- Closes the mouth of a separatory funnel while two liquids are shaken in it, and comes out by hand before draining.
- Mates with an NS 24/29 ground socket in borosilicate glass: 24.0 mm wide at the mouth (the datum plane), taper 1 in 10, 29 mm deep. Below that its edge is rounded outward, down to 31 mm deep.
- The rim round the socket is 34.5 mm across and level with the datum at its top.
- Must seal without grease.
- Pushed in with about 10 N; pulled with a twist, often with wet gloves.
- Vapour can reach 0.3 bar below it; the user then holds it down with a finger.
- Water, acetone, dichloromethane, acids; 121 °C in the autoclave, out of its socket.
- One per funnel, 5,000 a year.

Sealing dry against a ground glass socket calls for a ground glass cone. I use the socket's own borosilicate glass 3.3, so both expand alike. The stopper is blown from tube, closed at both ends, annealed and then ground. Being hollow, with a 1.8 mm wall, it is light and its wall is even enough to cool without strain.

The cone matches the socket's taper and runs 1 mm past each end of the 29 mm joint, from 24.1 down to 21.0 mm. Its rounded ends so lie outside the sealing length.

A taper of 1 in 10 is under 3 degrees a side, so friction holds it. Vapour at 0.3 bar can still push with 0.03 × 452 mm² = 14 N, which is why the finger is needed.

The head stands 25 mm above the mouth for finger and thumb. It swells from a 20 mm waist to 21 mm, which helps a wet grip, and has a shallow dimple on top.

CAD program (build123d, mm):

```python
"""Stopper."""

from build123d import *

JOINT_D, JOINT_L, TAPER = 24, 29, 0.1
HEAD_D, HEAD_WAIST_D, HEAD_H, HEAD_R = 21, 20, 25, 5
DIMPLE_D, DIMPLE = 9, 0.8
STOPPER_WALL, CONE_OVER = 1.8, 1  # the cone runs past both ends of the socket


def joint_r(z):
    """The ground joint's radius at that height."""
    return (JOINT_D + TAPER * z) / 2


def stopper_skin(inset=0, stock=0):
    foot = -JOINT_L - CONE_OVER
    return [
        (0, foot + inset),
        (joint_r(foot) + stock - inset, foot + inset, 1),
        (joint_r(CONE_OVER) + stock - inset, CONE_OVER - inset / 4, 1),
        (HEAD_WAIST_D / 2 - inset, CONE_OVER + 2.5 - inset / 4, 3),
        (HEAD_D / 2 - inset, HEAD_H - inset, HEAD_R - inset),
        (DIMPLE_D / 2, HEAD_H - inset, 3),
        (DIMPLE_D / 4, HEAD_H - DIMPLE - inset, 3),
        (0, HEAD_H - DIMPLE - inset),
    ]


def section(profile):
    """The sketch between a profile and the z axis."""
    ends = [(0, p[1]) for p in (profile[-1], profile[0]) if p[0]]
    corners = [(*p, 0) for p in profile + ends]
    with BuildSketch(Plane.XZ) as sketch:
        with BuildLine():
            FilletPolyline([p[:2] for p in corners], radius=[p[2] for p in corners], close=True)
        make_face()
    return sketch.sketch


with BuildPart() as stopper:
    revolve(section(stopper_skin()), Axis.Z)
    revolve(section(stopper_skin(STOPPER_WALL)), Axis.Z, mode=Mode.SUBTRACT)

result = stopper.part
```
